A shelf robot's drive wheels must stay on the floor over ramps and sills. Each hangs on a sprung arm under the chassis. Design the arm; 80 are needed a year. Datum: the pivot axis, 70 mm above the floor.

- Pivot: a 12 mm pin with 20 mm between its end faces, in two plain bushes 12 x 14 x 8.
- Wheel axle: 82 mm behind the pivot and level with it, 12 mm with level flats 10 apart, clamped by a nut.
- Spring: 19 mm outside, centred 110 mm behind the pivot, its lower end 26 mm below it, located by an M6 shoulder screw.
- Travel: 9.5 degrees down, stopped by the flat chassis 26 mm above the pivot; 8 degrees up, stopped by a 24 mm long buffer centred 52 mm behind, its face 21 mm above.
- Loads: 200 N at the wheel, 34 mm outside the arm's middle; spring up to 129 N; wheel torque 10 N m.
- Stay 25 mm above the floor at rest.

All the interfaces lie in one side view, so I mill the arm from 6061 plate as a flat profile and ream the pivot hole through at 14 mm for both bushes. At 19.7 mm wide it has 0.3 mm of end play on the 20 mm pin.

The top edge is made of the two stops. Ahead of a ridge it slopes at 9.5 degrees, so at full droop the tail lies flat on the chassis. Behind the ridge it slopes at 8 degrees and meets the buffer flat at full rise. Neither stop lands on an edge.

The axle sits in a 10.1 mm high slot with rounded corners, whose flats take the wheel's torque. Behind it the arm steps down to a shelf for the spring, 11 mm thick to give the M6 thread its length. The spring's 129 N acts 16 mm from the shelf's root: 2.1 N m on 19.7 x 11 mm, about 5 MPa. The shelf's underside is 33 mm above the floor.

The model, in FreeCAD:

```python
"""Swing arm. x toward the robot's rear, y up from the floor, z across from the arm's middle; the pivot axis is at x = -122, y = 70. At full droop its tail lies flat on the chassis, at full bump its back on the buffer."""

import FreeCAD as App
import Part
from FreeCAD import Vector
from math import cos, radians, sin, tan


class CHASSIS:
    low = 96


class WHEEL:
    d, y, axle, flats = 140, -40, 12, 10


class SWING:
    width, pivot_y, spring_y, low, seat, tail, droop, bump = 19.7, -122, -12, 33, 44, 30, 9.5, 8


class SPRING:
    outer = 19


class PIVOT:
    bush = 14  # ISO 7379; the swing arm has end play on its shoulder


class END_BLOCK:
    buffer = (24, 5, 9)


def rounded(*corners):
    """A flat outline through (x, y); a third number rounds that corner."""
    points = [Vector(corner[0], corner[1], 0) for corner in corners]
    starts, ends, arcs = [], [], []
    for i, (x, y, *radius) in enumerate(corners):
        point = points[i]
        if radius and radius[0]:
            r = radius[0]
            before = (points[i - 1] - point).normalize()
            after = (points[(i + 1) % len(points)] - point).normalize()
            angle = before.getAngle(after) / 2
            reach = r / tan(angle)
            middle = point + (before + after).normalize() * (r / sin(angle) - r)
            starts.append(point + before * reach)
            ends.append(point + after * reach)
            arcs.append(Part.Arc(starts[-1], middle, ends[-1]).toShape())
        else:
            starts.append(point)
            ends.append(point)
            arcs.append(None)
    edges = []
    for i, arc in enumerate(arcs):
        if arc is not None:
            edges.append(arc)
        edges.append(Part.LineSegment(ends[i], starts[(i + 1) % len(starts)]).toShape())
    return Part.Face(Part.Wire(edges))


def prism(outline, start, end):
    return outline.translated(Vector(0, 0, start)).extrude(Vector(0, 0, end - start))


def pad(x, y, radius, z0, z1, at=(0, 0)):
    """A box with round upright corners."""
    u, v = at
    outline = rounded((u - x / 2, v - y / 2, radius), (u + x / 2, v - y / 2, radius),
                      (u + x / 2, v + y / 2, radius), (u - x / 2, v + y / 2, radius))
    return prism(outline, z0, z1)


axle, half, droop, bump = WHEEL.d / 2, SWING.width / 2, radians(SWING.droop), radians(SWING.bump)
tail_top, back_top = (CHASSIS.low - axle) / cos(droop), (CHASSIS.low - END_BLOCK.buffer[1] - axle) / cos(bump)
tail = lambda y: (SWING.pivot_y + y, axle + tail_top + y * tan(droop))
back = lambda y: (SWING.pivot_y + y, axle + back_top - y * tan(bump))
ridge, heel, toe = (back_top - tail_top) / (tan(droop) + tan(bump)), WHEEL.y + 12, SWING.spring_y + SPRING.outer / 2 + 1

part = prism(rounded(tail(-SWING.tail), tail(ridge), (*back(heel - SWING.pivot_y), 4), (heel, SWING.seat, 5.2), (toe, SWING.seat, 1), (toe, SWING.low, 3),
                     (WHEEL.y - 4, SWING.low, 10), (WHEEL.y - 24, axle - 13, 20), (SWING.pivot_y - 10, axle - 13, 10), (SWING.pivot_y - SWING.tail, axle + 12, 4)), -half, half)
part = part.cut(Part.makeCylinder(PIVOT.bush / 2, SWING.width, Vector(SWING.pivot_y, axle, -half)))  # H7
part = part.cut(pad(WHEEL.axle + 0.1, WHEEL.flats + 0.1, 2.6, -half, half, (WHEEL.y, axle)))
part = part.cut(Part.makeCylinder(6 / 2, SWING.seat - SWING.low, Vector(SWING.spring_y, SWING.low, 0), Vector(0, 1, 0)))

result = part
Part.show(result)
```
